The lower pivot of a scissor lift rests in two posts, one on each side of a greenhouse robot. This piece is the upright plate of a post. All positions are from the pivot's axis.

- Axle end: a 16 mm spigot with 4 mm of full bearing length, and a shoulder against the plate's inner face.
- Below: a sloping panel, 84 mm under the axis, falling 22 degrees toward the robot's end. The plate must not touch it.
- The plate is welded to a 10 mm foot that runs from 105 mm inboard to 17 mm outboard.
- A 3 mm rim is welded to the plate's outer face, flush with its edge from the inboard end over the top and down the outboard end. Its two bends have an outside radius of 6 mm.
- Load: 4.8 kN, level, toward the robot's end.
- Room: 47 mm above, where the closed lift comes down, and 110 mm inboard.
- Both posts' bores must line up after welding. 100 a year.

The load is level and 84 mm above the panel, so the plate works as a bracket: low at the inboard end, highest over the axle. Its base is 133 mm long. In 5 mm S235 that takes 4.8 kN x 84 mm = 403 N m at 27 MPa.

The bore is the tighter spot. On 16 x 4 mm the spigot presses with 75 MPa, which mild steel stands. There are 17 mm of steel between the bore and the outboard edge, so tearing out takes only 4800 / (2 x 17 x 5) = 28 MPa.

The top ends 41 mm above the axis, 6 mm under the closed lift. The lower edge follows the panel's slope 1 mm above it.

The outline is laser-cut, with a hole of 14 mm where the model shows the finished bore. The bore is brought to 16 mm only after welding, because the weld would pull a finished hole out of line. The post is then held by its foot, and the hole is bored out before it is reamed: a reamer alone would follow the hole as the weld left it.

The model, in CadQuery:

```python
"""Post plate, in the robot's axes: y = 0 is the drive axle and z = 0 the floor.

The pivot's axis lies at y = -800, z = 356, and -y points outboard. x = 0 is the middle of the plate's thickness. The nose is the sloping panel.
"""

import math
import cadquery as cq


def tan(degrees):
    return math.tan(math.radians(degrees))


DECK_Z = 320
DECK_HALF = 680  # drive axle to the deck's crease
SEAM = 0.2
NOSE_ANGLE = 22
BASE_T = 3
BASE_Z = DECK_Z + BASE_T
PIVOT_Y = -800
TRACK_T = 4
TRACK_ROLLER_D = 58
PIVOT_Z = BASE_Z + TRACK_T + TRACK_ROLLER_D / 2
POST_FRONT, POST_SHOULDER_Z, POST_TOP_Z, POST_REAR, POST_PLATE_T, POST_RIM_T = -825, 386, 398, -692, 5, 3
POST_GAP = 1
AXLE_SPIGOT_D = 16


def slope_z(y):
    """Height of a nose's slope, y from the drive axle."""
    return DECK_Z - (abs(y) - DECK_HALF - SEAM) * tan(NOSE_ANGLE)


POST_RIM = [(POST_REAR, BASE_Z + 3), (PIVOT_Y, POST_TOP_Z), (POST_FRONT, POST_SHOULDER_Z)]

plate = (
    cq.Workplane("YZ")
    .workplane(offset=-POST_PLATE_T / 2)
    .polyline([(POST_REAR, slope_z(POST_REAR) + POST_GAP), *POST_RIM, (POST_FRONT, slope_z(POST_FRONT) + POST_GAP)])
    .close()
    .extrude(POST_PLATE_T)
)

# the top and shoulder corners
corners = cq.selectors.BoxSelector((-1, POST_FRONT - 1, POST_SHOULDER_Z - 1), (1, PIVOT_Y + 1, POST_TOP_Z + 1))
plate = plate.edges(corners).fillet(2 * POST_RIM_T)

plate = plate.faces(">X").workplane(origin=(0, PIVOT_Y, PIVOT_Z)).hole(AXLE_SPIGOT_D)

result = plate
```
